- Hollow motor shaft of a robot joint, at about 2020 rpm. It drives a 101:1 reducer.
- Datum: the reducer end, z = 0, along the axis.
- Reducer cam: bore 24, z 0 to 18.
- Two 6805 bearings, bore 25, inner ring shoulder up to 28.8: z 37 to 44 and 99 to 106.
- Magnet rotor: bore 36, z 51.5 to 91.5.
- Encoder ring: bore 25.06, z 106 to 110.7.
- Slip clutch stack: bore about 23, from z 111, 5.6 high. Its spring pushes outward with 405 N, and two of its washers must turn with the shaft.
- A cable tube, 17.8 across, passes through and turns only at the joint's slow speed.
- Another ring turns at z 120.3.
- Torque: 4.7 N·m when the clutch slips.
- 1000 a year.

All its neighbours sit on one axis, so the shaft is turned from C45 in steps and its press seats are ground. Steel keeps the thin walls stiff and the seats true.

The 19 mm bore leaves 0.6 round the cable tube. The cam seat is 24.025 and the bearing seats 25.01, for light presses. The rotor seat is 35.92, which leaves a film for adhesive, and a 38.9 collar stops the rotor. Shoulders of 28.2 touch only the bearings' inner rings.

The clutch end is 23 across with two flats 21.6 apart that turn the washers. At that section 4.7 N·m gives about 6 N/mm² of shear. A circlip groove 1.3 wide takes the spring's 405 N, with 1.9 mm of shaft beyond it. The shaft ends at 119.7, clear of the next ring by 0.6.

CAD program (OpenSCAD, mm):

```openscad
// Rotor shaft 4. Its reducer end lies at z = -78 here; add 78 to get the brief's z.

$fn = 96;
eps = 0.01;

BOND = 0.08;
LEAD_IN = 0.5;
// on ground seats
PRESS = 0.025;
BEARING_PRESS = 0.01;

// Bearing 6805
bearing_d = 25;
bearing_race = 28.8;

PLATE_THICK = 9;
WINDING_GAP = 1.5;

brake_seat = 3;  // above the bearing plate
brake_washer = 1;
brake_lining = 0.5;
brake_star = 1.5;
brake_shim = 0.3;
brake_circlip = 1.2;
brake_flat = 0.7;
CIRCLIP_GROOVE = 1.3;  // its width to DIN 471, which also asks for 1.5 of shaft beyond it
STAR_Z = brake_seat + brake_washer + brake_lining;
BRAKE_SPRING_Z = STAR_Z + brake_star + brake_lining + brake_washer;
SHAFT_END_Z = 11.7;

// Joint size 4. Z is its axis, with the output below and the lid above.
tail_bore = 19;
out = 82;  // from the port's axis to the output flange's shoulder
web = 5;
gear_length = 42;
gear_cam = 18;
motor_hub = 36;
motor_stack = 40;
motor_winding = 6;
spring_fitted = 0.8;  // of the brake

gear_face = 1 - out;
gear_back = gear_face + gear_length;
ledge_face = gear_back + web;
stack_start = ledge_face + WINDING_GAP + motor_winding;
stack_end = stack_start + motor_stack;
plate_face = stack_end + motor_winding + WINDING_GAP;
deck = plate_face + PLATE_THICK;

circlip_z = deck + BRAKE_SPRING_Z + spring_fitted + brake_shim;
clutch_seat = bearing_d - 2;
// Across the two flats that drive the brake's washers.
clutch_flats = clutch_seat - 2 * brake_flat;

bore = tail_bore / 2;
tip = gear_face + 3;
end = deck + SHAFT_END_Z;
cam = (bearing_d - 1 + PRESS) / 2;
journal = (bearing_d + BEARING_PRESS) / 2;
shoulder = bearing_race / 2 - 0.3;
hub = (motor_hub - BOND) / 2;
star = clutch_seat / 2;
groove = circlip_z + brake_circlip - CIRCLIP_GROOVE;

rotor_shaft_profile = [
    [bore, tip],
    [cam, tip, LEAD_IN],
    [cam, tip + gear_cam],
    [journal, tip + gear_cam, 0.2],
    [journal, ledge_face],
    [shoulder, ledge_face],
    [shoulder, stack_start - 2],
    [hub + 1.5, stack_start - 2],
    [hub + 1.5, stack_start],
    [hub, stack_start],
    [hub, stack_end + 1, 0.3],
    [shoulder, stack_end + 1],
    [shoulder, plate_face],
    [journal, plate_face],
    [journal, deck + brake_seat, 0.3],
    [star, deck + brake_seat],
    [star, groove],
    [star - 0.5, groove],
    [star - 0.5, groove + CIRCLIP_GROOVE],
    [star, groove + CIRCLIP_GROOVE],
    [star, end, 0.3],
    [bore, end]
];

function point(corner) = [corner[0], corner[1]];
function toward(a, b, distance) = a + (b - a) * distance / norm(b - a);

// Corners [radius, height], with two in the place of each [radius, height, chamfer].
function chamfered(profile) =
    let (n = len(profile))
    [for (i = [0 : n - 1])
        let (corner = profile[i], here = point(corner))
        each (len(corner) > 2
            ? [for (j = [i + n - 1, i + 1]) toward(here, point(profile[j % n]), corner[2])]
            : [here])];

module turn(profile) {
    rotate_extrude()
        polygon(chamfered(profile));
}

module shaft() {
    difference() {
        turn(rotor_shaft_profile);
        for (side = [-1, 1])
            translate([side * (clutch_flats + 4) / 2 - 2, -bearing_d / 2, deck + brake_seat])
                cube([4, bearing_d, SHAFT_END_Z - brake_seat + eps]);
    }
}

shaft();
```
